A cargo drone's arm ends in a tube that lies midway between two frame plates. This part fills the space between the tube and one plate; an identical one faces it from the other side.

Positions are from the tube's axis and the middle of the grip.
- Tube: octagonal, 54 mm over flats, corners bevelled by 11 mm, the eight edges then rounded to a 7 mm radius.
- Plates: inner faces 60 mm apart.
- Four M5 bolts pass through both plates, at ±22 mm along and ±32.5 mm across, and must also tighten the grip.
- Two 8 mm dowels at ±20 mm on the axis pass through plate, part and tube wall. Together they carry 6.5 kN from tube to plate.
- The pair must hold on the tube by itself, so that the dowel holes can be reamed before the plates are fitted.
- Length along the tube: at most 75 mm.
- Outdoor use, in rain.
- 800 a year.

The section is the same all along, so I extrude it in 6061-T6 and saw off 64 mm lengths. At 800 a year the die costs less than milling the octagon each time.

The block is 76 mm wide and ends 0.5 mm short of the tube's middle. Two of them leave a 1 mm slit, which lets the M5 bolts pinch the tube. Above the tube 3 mm remain. Each dowel brings 3.25 kN, so the bearing stress is 3,250 / (8 × 3) = 135 MPa, about half the yield strength.

For holding the pair before the plates arrive, one side has a counterbored M4 clearance hole and the other an M4 thread. Turned over, each meets its opposite, so one part serves above and below. The dowel holes are reamed with the tube in place, and the set then stays together.

The part in OpenSCAD (millimetres):

```openscad
// Root clamp.

$fn = 96;
eps = 0.01;

CLAMP_LENGTH = 64;
ROOT_TUBE = [54, 11, 7];  // width, bevel, corner radius
DOWEL_D = 8;
DECK_LOW = 30;
CLAMP_W = 76;
CLAMP_SLIT = 1;
CLAMP_BOLT_Y = 32.5;
CLAMP_BOLT_PITCH = 44;
CLAMP_SEAT = 14;
CLAMP_DOWELS = [-20, 20];  // through plate, clamp and tube wall: they carry the 6.5 kN that full thrust puts on each plate
PITCH_M4 = 0.7;
CLEAR_M4 = 4.5;
CLEAR_M5 = 5.5;
ROOT_HALF = ROOT_TUBE[0] / 2;

// Straight down from the deck face
module drilled(x, y, d, depth) {
    translate([x, y, DECK_LOW - depth])
        cylinder(d = d, h = depth + 1);
}

// Straight up from the slit face
module tapped(x, y, thread, pitch, depth) {
    translate([x, y, CLAMP_SLIT / 2 - 1]) {
        cylinder(d = thread - pitch, h = depth + 3 * pitch + 1);
        cylinder(d = thread, h = depth + 1);
    }
}

module oblong(width, height, radius) {
    offset(r = radius)
        square([width - 2 * radius, height - 2 * radius], center = true);
}

module octagon(width, height, bevel, radius) {
    x = width / 2;
    y = height / 2;
    b = bevel;
    offset(r = radius) offset(delta = -radius)
        polygon([[x, y - b], [x - b, y], [b - x, y], [-x, y - b],
                 [-x, b - y], [b - x, -y], [x - b, -y], [x, b - y]]);
}

module clamp_section() {
    difference() {
        translate([0, (DECK_LOW + CLAMP_SLIT / 2) / 2])
            oblong(CLAMP_W, DECK_LOW - CLAMP_SLIT / 2, 1);
        octagon(ROOT_TUBE[0], ROOT_TUBE[0], ROOT_TUBE[1], ROOT_TUBE[2]);
    }
}

module clamp_holes() {
    for (x = [-1, 1] * CLAMP_BOLT_PITCH / 2, y = [-1, 1] * CLAMP_BOLT_Y)
        drilled(x, y, CLEAR_M5, DECK_LOW);
    drilled(0, CLAMP_BOLT_Y, CLEAR_M4, DECK_LOW);
    tapped(0, -CLAMP_BOLT_Y, 4, PITCH_M4, 13);
}

module root_clamp() {
    difference() {
        rotate([90, 0, 90])
            linear_extrude(CLAMP_LENGTH, center = true)
                clamp_section();
        clamp_holes();
        // Counterbore
        drilled(0, CLAMP_BOLT_Y, 8, DECK_LOW - CLAMP_SEAT);
        // Reamed straight down; the pin brings its own lead-in.
        for (x = CLAMP_DOWELS)
            drilled(x, 0, DOWEL_D, DECK_LOW - ROOT_HALF + eps);
    }
}

root_clamp();
```
